A drone's satellite receiver has to sit level and high, right under the middle of its domed plastic lid, with a clear view of the sky. Give it a seat.

Datum: the inside crown of the lid. The lid's inner face is part of a sphere of radius 201.9 mm, centred straight below the crown. The receiver is a disc 50 mm in diameter and 14 mm high, 32 g, with its upper edge rounded by 4 mm. Its lead leaves the side 5 mm above its underside. It will be taped up against the seat, and a dealer must be able to pull it off downward. There is 50 mm of free height below the crown.

The lid is thrown open through 190° at each battery change, and landings reach 3 g. Nothing metal may sit near the receiver, which also holds a compass. 200 a year, and no screws through the lid.

Between a sphere and a flat disc the seat has to be a plano-convex pad. I print it in PA12 powder: it is non-magnetic, lets the signal through, and at 200 a year needs no mould.

The top follows the lid at a radius of 201.8 mm, 0.1 mm inside it, so an even film of adhesive holds it over its whole area. The underside is flat. The pad is 4.6 mm thick in the middle and 2.8 mm at the edge.

A skirt 1.5 mm thick hangs 6 mm down round a 51 mm opening. It centres the 50 mm receiver and stops it sliding off its tape when the lid swings over. It goes 2 mm past the rounded edge, far enough to hold the straight side, and ends above the lead, so no notch is needed. The receiver weighs 1 N at 3 g; the tape holds that.

The model, in CadQuery:

```python
"""Antenna bracket. A level seat under the crown of the lid; the satellite receiver is taped to it, and comes off downward.
The origin is the middle of the flat underside, 4.7 mm below the lid's inside crown; z points up."""

import math
import cadquery as cq

HEIGHT = 500
GLUE = 0.1
LID_R = 153
LID_Z = 430.5
LID_WALL = 1.3  # drawn from 1.5 mm sheet
DOME_R = (LID_R**2 + (HEIGHT - LID_Z) ** 2) / (2 * (HEIGHT - LID_Z))
DOME_Z = HEIGHT - DOME_R
UNDER_R = DOME_R - LID_WALL
GNSS_D, GNSS_H, GNSS_Z, GNSS_WALL, GNSS_SKIRT = 50, 14, 480, 1.5, 6

inside = GNSS_D / 2 + 0.5
outside, skin, centre = inside + GNSS_WALL, UNDER_R - GLUE, DOME_Z - GNSS_Z - GNSS_H
crown, brim = (0, centre + skin), (outside, centre + math.sqrt(skin**2 - outside**2))
halfway = (outside / 2, centre + math.sqrt(skin**2 - (outside / 2) ** 2))

result = (
    cq.Workplane("XZ")
    .moveTo(*crown)
    .threePointArc(halfway, brim)
    .lineTo(outside, -GNSS_SKIRT)
    .lineTo(inside, -GNSS_SKIRT)
    .lineTo(inside, 0)
    .lineTo(0, 0)
    .close()
    .revolve(360, (0, 0, 0), (0, 1, 0))
)
```
